Each rotor of a small indoor quadcopter needs a bumper, so that a flat wall can't reach the 43 mm propeller, whose blades turn about 35 to 38 mm above the ground. Cover at least 50° to each side of the arm's outward direction. It is fitted and removed by hand from below, on a round motor pod 9 mm across on the rotor's axis. The pod has two beads 0.35 mm proud at z 18.6, 114° to each side of outward; on its inward side are the arm's beam, 6 mm wide with its underside at z 14.9, and below that a duct 3.4 mm wide that reaches 5.5 mm from the axis. With four to a craft, 400,000 are made a year.

Repeated bumps and snapping on and off call for a plastic that bends without cracking, so the guard is moulded in PP.

The rail is 2 mm thick, at a radius of 31 to 32 mm, and spans 52 degrees each way. It stands about 9 mm outside the propeller. It lies below the blades, which is enough for a flat wall but doesn't keep out fingers. Two 1.75 mm struts carry it, thickened by cones where they leave the collar.

The collar is 11.4 mm across and 9.4 mm high. It is open on the inward side for beam and duct, so its halves spring. A rib on each presses 0.2 mm into the pod and takes up play. The slot narrows below the beam, which stops the guard on its way up and keeps it from turning.

A lip on each half snaps over a bead. The groove under it runs out at the collar's foot, so the mould needs no slide. Removal is estimated at 10 N, to be tested.

The part in FreeCAD (millimetres):

```python
"""Guard."""

import FreeCAD as App
import Part
from FreeCAD import Vector
from math import cos, radians, sin, sqrt, tan

DRAFT = 1.0
FINE_SLOPE = tan(radians(0.6))  # draft of ribs and bores
ORIGIN, Z_AXIS = Vector(0, 0, 0), Vector(0, 0, 1)
BEAM_W = 6
BEAM_Z0 = 14.9
PARTING_Z = 18.6
POD_R = 4.5
DUCT_W = 3.4
COLLAR_R, COLLAR_Z0, COLLAR_Z1, COLLAR_PLAY = 5.7, 11, 20.4, 0.03
JAW_RIB_ANGLE = 146
JAW_RIB_R = 0.7
JAW_RIB_LAND = 1
JAW_PRESET = 0.2
CATCH_ANGLE = 114
LIP_SPAN = 24
BEAD_H = 0.35
BEAD_LAND = 0.2
BEAD_HOLD = 35
LIP_PRESET = 0.15
SLOT_LEAD_IN, LIP_LEAD_IN = 0.6, 0.8
STRUT_D, STRUT_Z, STRUT_ANGLE, STRUT_BEND_R, STRUT_LEAN = 1.75, 18.8, 35, 4.8, 6
RAIL_D, RISER_W, RISER_FROM = 2, 1.9, 42
RAIL_MARK_D, RAIL_MARK_DEPTH = 1.4, 0.15  # an ejector's mark on the rail over each strut
RAIL = [(0, 31.3, 30.2), (17, 31.2, 29), (STRUT_ANGLE, 31, 27), (44, 31.4, 27.5), (52, 32, 29.6)]  # angle, radius, z


def polar(r, angle, z=0.0):
    return Vector(r * cos(radians(angle)), r * sin(radians(angle)), z)


def upright(point):
    """A point (r, z) in the upright plane y = 0."""
    return Vector(point[0], 0, point[1])


def upright_face(profile):
    return Part.Face(Part.makePolygon([upright(p) for p in profile + profile[:1]]))


def line(start, end):
    return Part.LineSegment(upright(start), upright(end)).toShape()


def bend_arc(start, end):
    """An arc of the strut's bend radius in the upright plane, bulging outwards and down."""
    start, end = upright(start), upright(end)
    chord = end - start
    sagitta = STRUT_BEND_R - sqrt(STRUT_BEND_R**2 - (chord.Length / 2) ** 2)
    middle = (start + end) * 0.5 + Vector(0, 1, 0).cross(chord).normalize() * sagitta
    return Part.Arc(start, middle, end).toShape()


def rod(path, d):
    """A round rod along a wire."""
    first = path.Edges[0]
    along = first.tangentAt(first.FirstParameter)
    section = Part.Circle(first.valueAt(first.FirstParameter), along, d / 2)
    section.XAxis = along.cross(Z_AXIS)
    return path.makePipeShell([Part.Wire(section.toShape())], True, False)


def pod_radius(z):
    return POD_R - abs(PARTING_Z - z) * FINE_SLOPE


def about_catches(profile, span):
    """A profile (r, z) turned about the pod's axis through span, at both of the guard's catches."""
    sector = upright_face(profile).revolve(ORIGIN, Z_AXIS, span)
    return [sector.rotated(ORIGIN, Z_AXIS, way * CATCH_ANGLE - span / 2) for way in (1, -1)]


def bead_ramp(r):
    """The height of the bead's holding face at a radius."""
    return PARTING_Z + BEAD_LAND / 2 + (POD_R + BEAD_H - r) / tan(radians(BEAD_HOLD))


def strut_path():
    """A strut's centre line in its upright plane: root, start and end of the bend, and the rail."""
    _, r, z = RAIL[2]
    turn = 90 - STRUT_LEAN
    rise = STRUT_BEND_R * (1 - cos(radians(turn)))
    end = (r - (z - STRUT_Z - rise) / tan(radians(turn)), STRUT_Z + rise)
    return (POD_R + 0.3, STRUT_Z), (end[0] - STRUT_BEND_R * sin(radians(turn)), STRUT_Z), end, (r, z)


def riser_face():
    """Foot and head of the flat on a strut's inner side, under the rail."""
    _, bend, _, top = strut_path()
    foot = Vector(bend[0], bend[1] + STRUT_BEND_R, 0) + polar(STRUT_BEND_R + 0.1, -RISER_FROM)
    return (foot.x, foot.y), (top[0] - RAIL_D / 2 - 0.1, top[1] + 0.2)


def rail_path():
    curve = Part.BSplineCurve()
    curve.interpolate([polar(r, -angle, z) for angle, r, z in RAIL[:0:-1]] + [polar(r, angle, z) for angle, r, z in RAIL])
    return Part.Wire(curve.toShape())


def lip_relief(inside=POD_R - 0.6):
    """The groove under each lip, in which the pod's bead lies. It runs out at the collar's foot, and so needs no slide."""
    tip, floor = POD_R - LIP_PRESET, POD_R + BEAD_H - 0.08
    lip = [(r, bead_ramp(r + LIP_PRESET) + 0.03) for r in (floor, tip)]
    return about_catches([(inside, COLLAR_Z0), (floor + (PARTING_Z - COLLAR_Z0) * FINE_SLOPE, COLLAR_Z0), *lip, (inside + 0.3, lip[1][1])], LIP_SPAN)


def slot_section(z, width, grown=0.0):
    """A level rectangle from the pod's axis out through the collar's back, grown on all sides."""
    x0, x1, y = -COLLAR_R - 0.5 - grown, grown, width / 2 + grown
    return Part.makePolygon([Vector(x0, -y, z), Vector(x1, -y, z), Vector(x1, y, z), Vector(x0, y, z), Vector(x0, -y, z)])


def collar_room():
    """The pod's place in the guard's collar, with the slots for duct and beam."""
    foot = pod_radius(COLLAR_Z0) + COLLAR_PLAY
    top, tip = foot + (COLLAR_Z1 - COLLAR_Z0) * FINE_SLOPE, POD_R - LIP_PRESET
    room = upright_face([(0, COLLAR_Z0), (foot, COLLAR_Z0), (top, COLLAR_Z1 - 0.4), (top + 0.3, COLLAR_Z1), (0, COLLAR_Z1)]).revolve(ORIGIN, Z_AXIS, 360)
    room = room.cut(about_catches([(tip, PARTING_Z), (top + 0.4, PARTING_Z), (top + 0.4, COLLAR_Z1), (top + 0.3, COLLAR_Z1), (tip, COLLAR_Z1 - LIP_LEAD_IN)], LIP_SPAN))
    room = room.fuse(lip_relief()).removeSplitter()
    # a rib runs out into the wall at its top, as a lead-in
    sections = []
    for z, proud in ((COLLAR_Z0, JAW_PRESET), (COLLAR_Z0 + JAW_RIB_LAND, JAW_PRESET), (BEAM_Z0 - SLOT_LEAD_IN, -0.2)):
        centre = Vector(pod_radius(z) - proud + JAW_RIB_R, 0, z)
        sections.append(Part.Wire(Part.Circle(centre, Z_AXIS, JAW_RIB_R).toShape()))
    rib = Part.makeLoft(sections, True, True)
    room = room.cut([rib.rotated(ORIGIN, Z_AXIS, way * JAW_RIB_ANGLE) for way in (1, -1)])
    slot = DUCT_W + 0.35
    widths = ((COLLAR_Z0, slot), (BEAM_Z0 - SLOT_LEAD_IN, slot + 0.12), (BEAM_Z0, slot + 2 * SLOT_LEAD_IN))
    duct_slot = Part.makeLoft([slot_section(z, width) for z, width in widths], True, True)
    grown = (COLLAR_Z1 - BEAM_Z0) * tan(radians(DRAFT))
    beam_slot = Part.makeLoft([slot_section(BEAM_Z0, BEAM_W), slot_section(COLLAR_Z1, BEAM_W, grown)], True, True)
    return room.fuse(duct_slot).fuse(beam_slot).removeSplitter()


root, bend, rise, top = strut_path()
strut = rod(Part.Wire([line(root, bend), bend_arc(bend, rise), line(rise, top)]), STRUT_D)
cone = Part.makeCone(1.55, 0.7, 2.4, upright(root), Vector(1, 0, 0))
# the riser's inner side is filled out to the rail's edge
foot, head = riser_face()
back = [(rise[0] + 0.1, rise[1]), (top[0] + 0.1, top[1] + 0.4)]
outline = Part.Wire([bend_arc(foot, back[0]), line(back[0], back[1]), line(back[1], head), line(head, foot)])
riser = Part.Face(outline).translated(Vector(0, -RISER_W / 2, 0)).extrude(Vector(0, RISER_W, 0))
strut = strut.fuse(cone).fuse(riser).removeSplitter()

rail = rod(rail_path(), RAIL_D)
rail = rail.makeFillet(0.9, [e for e in rail.Edges if len(e.Vertexes) == 1])
collar = upright_face([(0, COLLAR_Z0), (COLLAR_R - 0.25, COLLAR_Z0), (COLLAR_R - 0.08, COLLAR_Z0 + 0.3), (COLLAR_R, STRUT_Z), (COLLAR_R - 0.05, COLLAR_Z1), (0, COLLAR_Z1)]).revolve(ORIGIN, Z_AXIS, 360)
struts = [strut.rotated(ORIGIN, Z_AXIS, way * STRUT_ANGLE) for way in (1, -1)]
guard = rail.fuse([collar] + struts).removeSplitter()
marks = [Part.makeCylinder(RAIL_MARK_D / 2, RAIL_D / 2 + RAIL_MARK_DEPTH, polar(top[0], way * STRUT_ANGLE, top[1] + RAIL_D), Vector(0, 0, -1)) for way in (1, -1)]
guard = guard.cut(marks).cut(collar_room()).removeSplitter()

result = guard
Part.show(result)
```
